The free end of a plastic cable sleeve needs a guide where it leaves a robot's hollow motor.

- The sleeve is acetal, 26.9 mm outside, and runs right through the guide. It swings up to 152° either way at up to 670°/s, all day, and can't be greased once built.
- The guide sits in an aluminium lid, in a bore of 32 mm, 6 mm deep, which ends on a ledge with a 29 mm hole.
- The cables push sideways with about 10 N.
- The motor warms the place from 20 to 60 °C, and the sleeve must never seize.
- Quantity: 3,000 a year.

Acetal on bronze runs dry, and the duty is light: 10 N on 27 × 6 mm is 0.06 MPa, at about 0.16 m/s. A plain ring of phosphor bronze, turned from tube and parted off, is enough; a ball bearing would need more room than the 2.5 mm between sleeve and lid.

Heat sets the bore. Over 40 K the sleeve grows by roughly 0.12 mm. The bore is 27.1 mm, 0.2 mm over the sleeve, and pressing the ring in can close it by up to 0.04 mm. Some play is left even when warm.

The outside is 32.04 mm, a 0.04 mm press fit that needs no screw or glue. The length is 6 mm, the full depth of the seat. All edges have 0.5 mm chamfers, so that the ring starts straight in the lid and the sleeve enters without being scraped.

The model, in build123d:

```python
"""Sleeve bush."""

import math
from build123d import *

LEAD_IN = 0.5
BUSH_BORE, BUSH_D, BUSH_LENGTH, BUSH_PRESS = 27.1, 32, 6, 0.04  # in the lid: the sleeve's free end runs in it, clear of the rotor, with room to grow when warm


def chamfered(profile):
    """A turned profile of (radius, z); a third number chamfers that corner."""
    out = []
    for k, corner in enumerate(profile):
        for other in (profile[k - 1], profile[(k + 1) % len(profile)]) if len(corner) > 2 else ():
            part = corner[2] / math.dist(corner[:2], other[:2])
            out.append(tuple(a + (b - a) * part for a, b in zip(corner[:2], other[:2])))
        out += [corner] * (len(corner) == 2)
    return out


def half_section(profile):
    """The sketch that is revolved about z."""
    with BuildSketch(Plane.XZ) as section:
        with BuildLine():
            Polyline(*chamfered(profile), close=True)
        make_face()
    return section.sketch


def tube(inner, outer, low, top, edge=0):
    """The profile of a plain ring, by its diameters."""
    return [(d / 2, z, edge) if edge else (d / 2, z) for d, z in ((inner, low), (outer, low), (outer, top), (inner, top))]


BUSH_PROFILE = tube(BUSH_BORE, BUSH_D + BUSH_PRESS, 0, BUSH_LENGTH, LEAD_IN)

with BuildPart() as bush:
    revolve(half_section(BUSH_PROFILE), Axis.Z)

result = bush.part
```
